Live cell ends and a circuit board's solder joints face each other in a belt-worn battery pack. This part separates them and steadies the cells. Origin: the pack's middle, on top of the 0.2 mm connecting strips; mm.

- Four cells, 18.4 across, at x ±9.4 and ±28.2; terminals at z −0.2. The positive ends' shoulders are 1.2 lower.
- A strip 7 wide joins the middle cells.
- Case inside: 76.5 × 20.1. Ribs 1.1 thick at x 0 and ±18.8 reach inward to 6.8 from the middle line.
- Solder tails come down to z 1.6.
- Pass conductors 6 wide at x ±25.2, balancing leads at (0, 0) and (±18.8, 2.9), and sensor leads beside the middle ribs.
- Drops must not let cells touch each other or the case. Flame-retardant.
- 10,000 a year.

A flat sheet would insulate, but the cells' upper ends would still be free to knock together. So I mould a plate with fingers, in flame-retardant PC-ABS.

The plate is 1 mm thick, which leaves 0.6 mm of air under the solder tails. It measures 76.4 × 20 mm and so is centred by the case. Notches clear the ribs, and the middle pair is wider and deeper to pass the sensor leads. Windows of 2.4 × 7 mm and 2 mm holes let the conductors and balancing leads through.

Four fingers round each cell reach 4 mm down, past the shoulder and onto the can. Their faces lie on a circle of 18.5 mm, which leaves 0.05 mm a side, and flared ends guide the cells in. Between the fingers, a lane 10 mm wide along the pack keeps clear of the joining strip. Lanes across it leave plastic only in the corners between the round cells, where there is room for it.

The model, in build123d:

```python
"""Cell insulator. Lies between the cells' live tops and whatever stands out of the board; four fingers round each cell keep them apart and off the case"""

import math
from build123d import *

PACK = (79, 22.6, 79)
PACK_R = 4.5
PACK_WALL = 1.1
RIB = (1.1, 4.5)  # thickness, reach from the outside
CELL_SEAT_D = 18.5
FINGER_H = 4
CELL = (18.4, 65)
CELL_PITCH = 18.8
LINK = (26, 7, 0.2)
INSULATOR = (76.4, 20, 1)
TAB = (6, 6.2, 5.8)
TAB_X = 25.2
BALANCE_Y = 2.9


def sin(a):
    return math.sin(math.radians(a))


def tan(a):
    return math.tan(math.radians(a))


def outline(corners):
    """A face through corners (x, y) or (x, y, radius)."""
    points, ends, edges = [Vector(c[0], c[1]) for c in corners], [], []
    for k, c in enumerate(corners):
        p, r = points[k], c[2] if len(c) > 2 else 0
        a, b = (points[k - 1] - p).normalized(), (points[(k + 1) % len(points)] - p).normalized()
        half = a.get_angle(b) / 2
        ends.append((p + a * r / tan(half), p + (a + b).normalized() * (r / sin(half) - r), p + b * r / tan(half)) if r else (p, None, p))
    for k, (first, middle, last) in enumerate(ends):
        if middle is not None:
            edges.append(Edge.make_three_point_arc(first, middle, last))
        edges.append(Edge.make_line(last, ends[(k + 1) % len(ends)][0]))
    face = Face(Wire(edges))
    return face if face.normal_at().Z > 0 else -face


def oblong(w, h, r=0, x=0, y=0):
    return [(x + i * w / 2, y + j * h / 2, r) for i, j in ((-1, -1), (1, -1), (1, 1), (-1, 1))]


def across(half):
    """Corners of an upper half, then their mirror images below."""
    return [*half, *((c[0], -c[1], *c[2:]) for c in reversed(half))]


def prism(corners, z0, z1, taper=0, on=Plane.XY):
    """An outline drawn from z0 to z1, narrowing by taper degrees."""
    face = corners if isinstance(corners, Face) else outline(corners)
    with BuildPart() as part:
        extrude(on.offset(z0) * face, amount=abs(z1 - z0), dir=on.z_dir * math.copysign(1, z1 - z0), taper=taper)
    return part.part.solid()


def post(at, d, z0, z1, draft=0, on=Plane.XY):
    """A round of diameter d at z0 that widens by draft degrees toward z1."""
    plane = Plane(on.from_local_coords((*at, z0)), z_dir=on.z_dir * math.copysign(1, z1 - z0))
    h = abs(z1 - z0)
    return Solid.make_cone(d / 2, d / 2 + h * tan(draft), h, plane) if draft else Solid.make_cylinder(d / 2, h, plane)


CELLS_X = [(k - 1.5) * CELL_PITCH for k in range(4)]


def cell_seats(z0, z1):
    """They widen from z0, and end in a lead-in."""
    way = math.copysign(1, z0 - z1)
    return [cut for x in CELLS_X for cut in (post((x, 0), CELL_SEAT_D, z0, z1, 0.5), post((x, 0), CELL_SEAT_D, z1 + way, z1, 15))]


def top_outline(size, r=3):
    """Notched round the case's ribs; the middle notches also pass the thermistors' leads."""
    (w, h, _), rib = size, PACK[1] / 2 - RIB[1] - 0.6
    notch = lambda x, half, y: [(x + half, h / 2), (x + half, y, 0.6), (x - half, y, 0.6), (x - half, h / 2)]
    return across([(w / 2, h / 2, r), *notch(CELL_PITCH, 1, rib), *notch(0, 2.2, LINK[1] / 2 + 0.2), *notch(-CELL_PITCH, 1, rib), (-w / 2, h / 2, r)])


def top_openings():
    """Windows for the end tabs, and holes (x, y, d) for the balancing leads."""
    return [oblong(2.4, TAB[0] + 1, 0.5, k * TAB_X) for k in (-1, 1)], [(0, 0, 2), *((k * CELL_PITCH, BALANCE_Y, 2) for k in (-1, 1))]


def top_cuts(t, draft=0, *more):
    windows, holes = top_openings()
    return [*(prism(w, 0, t, -draft) for w in (*windows, *more)), *(post((x, y), d, 0, t, draft) for x, y, d in holes)]


face, t = top_outline(INSULATOR, PACK_R - PACK_WALL), INSULATOR[2]
with BuildPart() as part:
    add([prism(face, 0, t, 1), prism(face, 0, -FINGER_H, 0.5)])
    add([*cell_seats(0, -FINGER_H), *top_cuts(t, 1)], mode=Mode.SUBTRACT)
    add([prism(lane, 0, -FINGER_H, -1) for lane in (oblong(PACK[0], LINK[1] + 3), *(oblong(CELL[0] / 2, PACK[1], 0, x) for x in CELLS_X))], mode=Mode.SUBTRACT)

result = part.part
```
